Inside a robot's slim wrist, a 20 mm drive shaft must be held close behind its bevel gear, and this part does that from the joint between forearm and wrist head. From the forearm's end face (z = 0) it meets a 54 mm bore, 5 mm deep, behind, and in front the head's 52 mm bore, from z = 10 to 36, then a 46 mm passage; four M8 screws on a 106 mm circle clamp it between the two, with a 6 mm dowel midway between two screws. A shim between flange and head, 0.5 mm as drawn and chosen from 0.3 to 0.8 mm, sets the gear's mesh. Two bearings, 20 × 32 × 7 mm, must end at z = 163 and be held both ways, and the shaft, put in from the front, has a 23.5 mm collar behind them. In front of them the gear's hub turns with the shaft, 23.8 mm across up to z = 165 and 30 mm beyond. The gear pushes with about 100 N at 3,000 rpm, the clamped joint passes up to 1,000 N m of bending, and the volume is 200 a year.

The gear force is small, but the bearings sit far ahead of the joint, so the part becomes a flange with a long nose. One turning operation keeps spigots and bearing seat on one axis, and 6061 is light and stiff enough.

The flange is 122 mm across and 9.5 mm thick. It is only squeezed by the screws, the worst of which sees 4 × 1,000/(4 × 0.106) = 9.4 kN. Spigots of 54 and 52 mm centre forearm and head on each other.

The nose is 42 mm outside, 2 mm clear of the passage, which leaves 5 mm of wall round the 32 mm bearing seat. The bearings go in from the front against a shoulder with a 28 mm bore, and a groove in front takes a spiral retaining ring without lugs, as the lugs of a common DIN 472 ring would rub on the gear's hub. Behind the shoulder the bore is 25 mm, so the shaft's collar runs free.

CAD program (build123d, mm):

```python
"""Bearing tube."""

from collections import namedtuple
from math import cos, radians, sin
from build123d import *

FORE_L = 800  # from the elbow's axis to the wrist centre, along the forearm
WAY = {"+X": (1, 0, 0), "-X": (-1, 0, 0), "+Y": (0, 1, 0), "-Y": (0, -1, 0), "+Z": (0, 0, 1), "-Z": (0, 0, -1)}
FACING = {"+X": Rot(0, 90, 0), "-X": Rot(0, -90, 0), "+Y": Rot(-90, 0, 0), "-Y": Rot(90, 0, 0), "+Z": Rot(0, 0, 0), "-Z": Rot(180, 0, 0)}  # turns a piece's z that way
PITCH = {3: 0.5, 4: 0.7, 5: 0.8, 6: 1, 8: 1.25, 10: 1.5, 12: 1.75, 16: 2}
CLEAR = {3: 3.4, 4: 4.5, 5: 5.5, 6: 6.6, 8: 9, 10: 11, 12: 13.5, 16: 18}
LEAD_IN = 0.5  # chamfer on seats, spigots and shaft ends
PLAY = 0.04  # taken off a spigot or shaft that slips into an H7 bore
BEARINGS = {"6000": (10, 26, 8), "6900": (10, 22, 6), "6804": (20, 32, 7), "6806": (30, 42, 7)}
LINK_DOWEL_D = 6
LINK_DOWEL_L = 16
DOWEL_FLOAT = 1  # how far a dowel may lie to each side of the middle of a slot; this part has no slot
MARK_W, MARK_DEPTH, MARK_L = 2, 1, 6  # sizes of a notch that marks a joint's zero; this part has none
Holes = namedtuple("Holes", "name kind d depth way places pitch along", defaults=[None, None])  # kind: drill, tap, tap through, ream, seat (H7), recess or slot; way: where their mouths look; along: how a slot runs


def at(point, way="+Z", turn=0):
    return Pos(*point) * FACING[way] * Rot(0, 0, turn)


def polar(r, angle):
    return r * cos(radians(angle)), r * sin(radians(angle))


def circle_of(frame, pcd, count, first=0, z=0):
    """The points of a bolt circle about the frame's z."""
    return [tuple((frame * Pos(*polar(pcd / 2, first + 360 * k / count), z)).position) for k in range(count)]


def stepped(start, *steps, inside=False, edge=LEAD_IN):
    """A turned outline (r, z) from start through (diameter, end) steps, with a lead-in on every edge that stands out."""
    points, way = [], -1 if inside else 1
    for k, (d, end) in enumerate(steps):
        falls = [min(edge, way * (d - steps[n][0]) / 2 - 0.2) if 0 <= n < len(steps) else edge for n in (k - 1, k + 1)]
        points += [(d / 2 - way * falls[0], start), (d / 2, start + falls[0])] if falls[0] > 0 else [(d / 2, start)]
        points += [(d / 2, end - falls[1]), (d / 2 - way * falls[1], end)] if falls[1] > 0 else [(d / 2, end)]
        start = end
    return points


def turned(outside, inside=None, rounds=0):
    """The solid between two outlines (r, z) about z; rounds blends the corners of a cast outline."""
    with BuildPart() as piece:
        with BuildSketch(Plane.XZ) as profile:
            Polygon(*outside, *(inside or [(0, outside[0][1]), (0, outside[-1][1])])[::-1], align=None)
            if rounds:
                fillet([v for v in profile.vertices() if v.X > 0.1 and outside[0][1] + 0.1 < v.Y < outside[-1][1] - 0.1], rounds)
        revolve(axis=Axis.Z)
    return piece.part


def sleeve(outer, inner, z0, z1):
    return turned([(outer / 2, z0), (outer / 2, z1)], inner and [(inner / 2, z0), (inner / 2, z1)])


def hole_outline(holes):
    """Radius against depth. A blind thread ends in a core hole three pitches deeper."""
    r, pitch = holes.d / 2, holes.pitch or PITCH.get(holes.d)
    mouth = [(r, 0)] if holes.kind not in ("seat", "ream") else [(r, -LEAD_IN), (r + LEAD_IN, 0)]
    core = [(r - pitch / 2, -holes.depth - 3 * pitch), (r - pitch / 2, -holes.depth)] if holes.kind == "tap" else []
    return core + [(r, -holes.depth)] + mouth


def slot_plane(slot):
    return Plane(slot.places[0], x_dir=slot.along, z_dir=WAY[slot.way])


def slot_room(slot):
    with BuildPart() as room:
        for width, depth, taper in ((slot.d, slot.depth, 0), (slot.d + 2 * LEAD_IN, 2 * LEAD_IN, 45)):  # the slot and its lead-in
            with BuildSketch(slot_plane(slot)):
                SlotCenterToCenter(2 * DOWEL_FLOAT, width)
            extrude(amount=-depth, taper=taper)
    return room.part


def cut_holes(table):
    for holes in table:
        if holes.kind == "slot":
            add(slot_room(holes), mode=Mode.SUBTRACT)
        else:
            cutter = turned(hole_outline(holes))
            add([at(p, holes.way) * cutter for p in holes.places], mode=Mode.SUBTRACT)


def dowel_holes(way, points, slip=0):
    return Holes("dowels", "ream", LINK_DOWEL_D + slip, LINK_DOWEL_L / 2 + 1, way, points)


def cut_mark(mark):
    with BuildSketch(Plane(mark.rim, x_dir=(1, 0, 0), z_dir=WAY[mark.way])) as notch:
        SlotCenterToCenter(2 * MARK_L, MARK_W)
    extrude(notch.sketch, -MARK_DEPTH, mode=Mode.SUBTRACT)


Mitre = namedtuple("Mitre", "name module teeth face bore hub front back fix end")  # the last four are measured from the apex: faces, set screw or pin, end of the hub
BIG_MITRE = Mitre("mitre gear m1.25, 32 teeth, hardened, bore 20 with keyway", 1.25, 32, 8, 20, 30, 15.5, 22.5, 28, 37)


def make_round(outside, inside, holes=(), mark=None):
    with BuildPart() as piece:
        add(turned(outside, inside))
        cut_holes(holes)
        if mark:
            cut_mark(mark)
    return piece.part


NECK_X = 600
NECK_D = 122
NECK_PCD = 106
NECK_SCREWS = 4
NECK_SPIGOT = 54
NECK_M = 8
NECK_DOWEL = polar(NECK_PCD / 2, 180 / NECK_SCREWS)
QUILL_FLANGE_T = 9.5
QUILL_D = 42
QUILL_PILOT = 52
QUILL_BORE = 28
QUILL_L, QUILL_SEAT = FORE_L - NECK_X - BIG_MITRE.end + 4, FORE_L - NECK_X - BIG_MITRE.end
QUILL_OUTSIDE = stepped(-4, (NECK_SPIGOT - PLAY, 0), (NECK_D, QUILL_FLANGE_T), (QUILL_PILOT - PLAY, QUILL_FLANGE_T + 24), (QUILL_D, QUILL_L))
QUILL_INSIDE = stepped(-4, (25, QUILL_SEAT - 2 * BEARINGS["6804"][2] - 4), (QUILL_BORE, QUILL_SEAT - 2 * BEARINGS["6804"][2]), (BEARINGS["6804"][1], QUILL_L), inside=True)
QUILL_GROOVE = (33.7, QUILL_SEAT, QUILL_SEAT + 1.3)  # as in DIN 472 for a 32 bore, but for a ring without lugs
QUILL_HOLES = [Holes("neck screws", "drill", CLEAR[NECK_M], QUILL_FLANGE_T, "-Z", circle_of(Pos(), NECK_PCD, NECK_SCREWS)), dowel_holes("-Z", [(*NECK_DOWEL, 0)])._replace(depth=QUILL_FLANGE_T)]

with BuildPart() as quill:
    add(make_round(QUILL_OUTSIDE, QUILL_INSIDE, [h._replace(kind="drill") for h in QUILL_HOLES]))
    add(sleeve(QUILL_GROOVE[0], 0, *QUILL_GROOVE[1:]), mode=Mode.SUBTRACT)

result = quill.part
```
